- The upper deck of a six-armed aircraft's hub; 1,500 a year. Datum: its centre, with arms at 30° and every 60° on.
- On each arm's line: a post (M2.5) at 75 mm; a 29 mm wide bracket ending at 135 mm, with M2.5 threads at 125 mm, 10 mm to each side.
- A latch lever turns 90° on a 4 mm shoulder at 124 mm. Its 3 mm peg runs at 7 mm radius, from 159° to 249° off the arm's outward line. Its spring ball, 3 mm, rests 15.7 mm from the shoulder, inward when shut and clockwise when open.
- A removable lid, 96 mm square, is held at four points 43 mm out, on the x and y axes. Hands and tools reach the wiring below it.
- Two 2.8 × 1 mm tabs of a rear panel stand at x = -99.5, y = ±36 mm.
- Each arm's thrust pushes inward with 200 N.

The plate works mainly in its own plane, so a flat sheet is enough: 2 mm phenolic laminate, routed in one set-up. All latch and bracket holes then share one datum.

The outline reaches 135 mm at each arm and draws in between. A 74 mm opening gives access to the wiring, and 4.2 mm holes around it take press-in nuts for the lid. Six windows save weight but leave a web of about 22 mm on each arm's line. At the post's hole that is 19 × 2 = 38 mm², so 200 N gives about 5 MPa.

The plate also does part of the latch's work. A 3.2 mm arc slot stops the peg at both ends of the quarter turn. Two 2.2 mm holes catch the 3 mm ball, shut and open; being smaller than the ball, they let it sink only partly and click out again. The panel's tabs stand in plain 3.2 mm round holes, which a router cuts more easily than narrow slots.

CAD program (build123d, mm):

```python
"""Top plate."""

from math import cos, radians, sin
from build123d import *

M2, M25, M3, M4 = 2, 2.5, 3, 4
CLEAR = {M2: 2.2, M25: 2.7, M3: 3.2, M4: 4.2}
ARMS = [30 + 60 * k for k in range(6)]
PLATE_T = 2
PLATE_R = 135
PLATE_EDGE = [(104, -38, 20), (121, -25, 10), (PLATE_R, -17, 3), (PLATE_R, 17, 3), (121, 25, 10), (104, 38, 20)]
ROOF_WINDOW = [(57, -19, 6), (84, -37, 6), (92, 0, 60), (84, 37, 6), (57, 19, 6)]
ROOF_OPENING = 74
LID_SCREW_R = 43
LID_SCREWS = [(LID_SCREW_R, 0), (0, LID_SCREW_R), (-LID_SCREW_R, 0), (0, -LID_SCREW_R)]
PRESS_NUT_HOLE = 4.2
POST_R = 75
TAIL_X = -100
TAIL_T = 1
TAIL_TAB_Y = 36
BRACKET_TOP_SCREWS = [(-10, -10), (-10, 10)]
LATCH_R = 124
LATCH_FOOT_R = 15.7
LATCH_TURN = 90
PEG_R = 7
PEG_ANGLE = 159
PEG_SLOT = 3.2
PEG_SLACK = 1.2
DETENT_D = 2.2
SHOULDER_D = 4
Z = Vector(0, 0, 1)
STANDING = (Align.CENTER, Align.CENTER, Align.MIN)


def outline(corners, plane=Plane.XY):
    """A sketch through corners (x, y) or (x, y, radius)."""
    turn = sum(a[0] * b[1] - b[0] * a[1] for a, b in zip(corners, [*corners[1:], corners[0]]))
    with BuildSketch(plane) as sketch:
        Polygon(*[c[:2] for c in corners[::1 if turn > 0 else -1]], align=None)
        for x, y, radius in (c for c in corners if len(c) > 2):
            fillet(sketch.vertices().sort_by_distance((x, y, 0))[0], radius)
    return sketch.sketch


def holes(mouths, way, d, depth):
    """Drills the piece being built from each mouth along way."""
    with Locations(*[Plane(mouth, z_dir=way).location for mouth in mouths]):
        Cylinder(d / 2, depth, align=STANDING, mode=Mode.SUBTRACT)


def on_arms(spots):
    """Places given along one arm, repeated on all six."""
    return [(x * cos(radians(a)) - y * sin(radians(a)), x * sin(radians(a)) + y * cos(radians(a)), *rest) for a in ARMS for x, y, *rest in spots]


ROOF_SCREWS = on_arms([(POST_R, 0), *[(PLATE_R + x, y) for x, y in BRACKET_TOP_SCREWS]])
TAIL_TABS = [(TAIL_X + TAIL_T / 2, side * TAIL_TAB_Y) for side in (1, -1)]


def make_top_plate():
    peg_way = CenterArc((0, 0), PEG_R, PEG_ANGLE + PEG_SLACK, LATCH_TURN - 2 * PEG_SLACK)
    with BuildPart() as plate:
        extrude(outline(on_arms(PLATE_EDGE)), PLATE_T)
        for a in ARMS:
            extrude(outline(ROOF_WINDOW, Plane.XY.rotated((0, 0, a + 30))), PLATE_T, mode=Mode.SUBTRACT)
        Hole(ROOF_OPENING / 2)
        holes(ROOF_SCREWS, Z, CLEAR[M25], PLATE_T)
        holes(LID_SCREWS, Z, PRESS_NUT_HOLE, PLATE_T)
        holes(TAIL_TABS, Z, CLEAR[M3], PLATE_T)
        holes(on_arms([(LATCH_R, 0)]), Z, SHOULDER_D + 0.1, PLATE_T)
        holes(on_arms([(LATCH_R - LATCH_FOOT_R, 0), (LATCH_R, -LATCH_FOOT_R)]), Z, DETENT_D, PLATE_T)
        with BuildSketch():
            with PolarLocations(LATCH_R, len(ARMS), ARMS[0]):
                SlotArc(peg_way, PEG_SLOT)
        extrude(amount=PLATE_T, mode=Mode.SUBTRACT)
    return plate.part


result = make_top_plate(*())
```
